- The pivot on which a truck's tiller arm tilts through 60°, by hand, many times a shift.
- It passes through two steel cheeks, reamed to 16, with inner faces 51 apart and outer faces 63 apart. The arm between them is a steel tube 50 wide, also reamed to 16, with no bush.
- Worst load: 7.6 kN across the pin when someone shoves the tiller against its stop.
- It is fitted from one side, under a hood that comes off, and must come out again for service.
- Dry indoor use, 200 a year.

The pin must slide in from one side and stay put, so it has a head at one end and a circlip at the other. The head is 22 across and 4 thick. The groove, 15.2 across for a standard 16 ring, starts 63.3 from the head, and is 1.1 wide for the 1 thick ring, which leaves 0.4 of end play over the cheeks.

Strength is not the issue. Two shear planes share 7.6 kN, so each sees 3.8 kN over 201 mm², or 19 MPa. The arm runs straight on the pin, though, so wear decides the material: 42CrMo4 turned from tempered bar, with no hardening afterwards. The shank is 15.96, a free fit in reamed holes.

Its far end has a 1 chamfer to find the second cheek. Blackening keeps off rust without adding to the size.

The model, in CadQuery:

```python
"""Tilt pin."""

import cadquery as cq

PIN_D = 16
PLAY = 0.04
CLIPS = {16: (15.2, 1), 20: (19, 1.2), 25: (23.9, 1.2)}  # DIN 471: groove, thickness
YOKE_T = 6
YOKE_IN = 25.5

d = PIN_D
grip = 2 * (YOKE_IN + YOKE_T)
play = PLAY

r, (groove, thick), z = (d - play) / 2, CLIPS[d], -grip - 0.3
end = z - thick - 3.1
pin = (
    cq.Workplane("XZ")
    .polyline([
        (0, 4), (d / 2 + 2.5, 4), (d / 2 + 3, 3.5), (d / 2 + 3, 0), (r, 0),
        (r, z), (groove / 2, z), (groove / 2, z - thick - 0.1), (r, z - thick - 0.1),
        (r, end + 1), (r - 1, end), (0, end),
    ])
    .close()
    .revolve(360, (0, 0, 0), (0, 1, 0))
)

result = pin
```
